A robot's face blinks with both upper eyelids at once, driven by one small servo. Angles are up from straight ahead, about the line through both eye centres.

- The eyeballs are 28 mm across, with centres 62 mm apart. The skin leaves a round space of 16.1 mm radius about each centre.
- A fixed 2 mm pin lies on the eyes' line and reaches 13 mm to each side of the middle. On it, only the stretches from 6.3 to 9.9 mm on each side are free.
- Open, the lids' lower edge stands at 20°. Shut, it must reach −10°.
- A link takes hold on the left side, 17 mm almost straight below the pin, by a 2.2 mm tapping screw. It pulls with up to 28 N.
- The lids are seen from close by and must look like skin.
- Two sets a year.

Between the eyeball and the skin there are 2.1 mm. The lid takes 1 mm of that as a spherical shell, 0.5 mm clear of the eye and 0.6 mm clear of the skin. A shell so thin and smooth suits resin printing, and tinted resin gives the colour. Both shells run out to their full round, 46.5 mm from the middle. Cut off flat at 45.7 mm, their outer corners would thin to 0.25 mm, too frail to print and wash; so they keep their 1 mm, and their 0.6 mm to the skin.

Both shells, the bar, the hubs and the lever are one piece, so the eyes cannot blink unevenly. Each shell spans 20° to 75°, and a turn of 30° brings its edge down to −10°. A 2.6 mm bar joins the shells near their upper edge, out of the line of sight.

Two hubs, 3 mm thick, stand from 6.6 to 9.6 mm on each side and turn on the pin with 2.3 mm holes. The left one carries the lever, 4.6 mm wide, with a 1.7 mm pilot hole at 17 mm for the link's screw.

The bar does not bear the link's full pull when a finger holds one lid. 28 N at 17 mm is 476 Nmm, or 31 N at the lid's edge, 15.5 mm from the pin. That edge's middle lies 21.4 mm outside the hub, so the bar is bent there by 660 Nmm: 380 MPa in a 2.6 mm round, where resin breaks at about 60 MPa. The shell has no room to grow stronger, so the link's designer is asked for a spring in the link. It must give way at no more than 2 N, in pull and in push, through the 9 mm that the lever's end moves in a blink. The bar then sees 27 MPa, and 2 N still moves lids of about 2 g with ease. The link has no such spring yet, and until it has, the lids must not be driven.

The model, in build123d:

```python
"""Upper lids."""

import math
from build123d import *

PILOT = {2.2: 1.7, 2.9: 2.2, 3: 2.2, 3.5: 2.7}  # for screws that form their own thread
EYE_X, EYE_R = 31, 14
LID_GAP, LID_WALL = 0.5, 1
LID_R = EYE_R + LID_GAP + LID_WALL
LID_LEVER, LID_BAR = 17, 7
LIDS = {"Upper lids": ((20, 75), 70, 275, (6.6, 9.6), 1), "Lower lids": ((300, 340), 330, 270, (9.9, 12.9), -1)}


def polar(r, degrees):
    return r * math.cos(math.radians(degrees)), r * math.sin(math.radians(degrees))


def pair(x, *rest):
    return [(x, *rest), (-x, *rest)]


def rods(d, starts, way, length):
    return [Solid.make_cylinder(d / 2, length, Plane(origin=start, z_dir=way)) for start in starts]


def boss(d, starts, way, length, lead=0):
    """Round bosses from each start along the way; `lead` chamfers their ends."""
    add([r.chamfer(lead, None, [r.edges().filter_by(GeomType.CIRCLE).sort_by(Axis((0, 0, 0), way))[-1]]) if lead else r for r in rods(d, starts, way, length)])


def bore(d, starts, way, depth, lead=0):
    """Holes from each start along the way; `lead` chamfers their mouths."""
    add(rods(d, starts, way, depth), mode=Mode.SUBTRACT)
    if lead:
        add([Solid.make_cone(d / 2 + lead, d / 2, lead, Plane(origin=start, z_dir=way)) for start in starts], mode=Mode.SUBTRACT)


def layer(face, axis, low, high):
    """A prism between two values along an axis. The face is drawn in (y, z) for x, (x, z) for y, and (x, y) for z."""
    face = Face(Wire.make_polygon(face)) if isinstance(face, list) else face
    plane, way = {"x": (Plane.YZ.offset(low), (1, 0, 0)), "y": (Plane.XZ.offset(-low), (0, 1, 0)), "z": (Plane.XY.offset(low), (0, 0, 1))}[axis]
    return [Solid.extrude(plane * f, Vector(way) * (high - low)) for f in face.faces()]


def slab(face, axis, low, high, mode=Mode.ADD):
    add(layer(face, axis, low, high), mode=mode)


def about_eye(r, angle):
    """y and z at an angle up from the front, about the axis of eyes and lids."""
    return -polar(r, angle)[0], polar(r, angle)[1]


name = "Upper lids"

edges, bar, lever, hub, lever_side = LIDS[name]
wedge = [(0, 0), about_eye(25, edges[0]), about_eye(25, edges[1])]
with BuildPart() as part:
    with Locations(pair(EYE_X, 0, 0)):
        Sphere(LID_R, rotation=(0, 90, 0))
    slab(wedge, "x", -EYE_X - LID_R - 0.5, EYE_X + LID_R + 0.5, Mode.INTERSECT)  # past the shells' ends, so that their corners keep the full wall
    boss(2.6, [(-EYE_X + 11, *about_eye(LID_BAR, bar - math.copysign(4, bar - sum(edges) / 2)))], (1, 0, 0), 2 * EYE_X - 22)
    with Locations(pair(EYE_X, 0, 0)):
        Sphere(LID_R - LID_WALL, rotation=(0, 90, 0), mode=Mode.SUBTRACT)
    for side, in pair(1):
        for r, angle in [(LID_BAR, bar)] + [(LID_LEVER, lever)] * (side == lever_side):
            with BuildSketch(mode=Mode.PRIVATE) as arm:
                SlotCenterPoint(about_eye(r / 2, angle), about_eye(r, angle), 4.6 if r > LID_BAR else 3)
                Circle(3)
            slab(arm.sketch, "x", *sorted(side * x for x in hub))
    bore(2.3, [(-50, 0, 0)], (1, 0, 0), 100)
    bore(PILOT[2.2], [(-14, *about_eye(LID_LEVER, lever))], (1, 0, 0), 28)

result = part.part
```
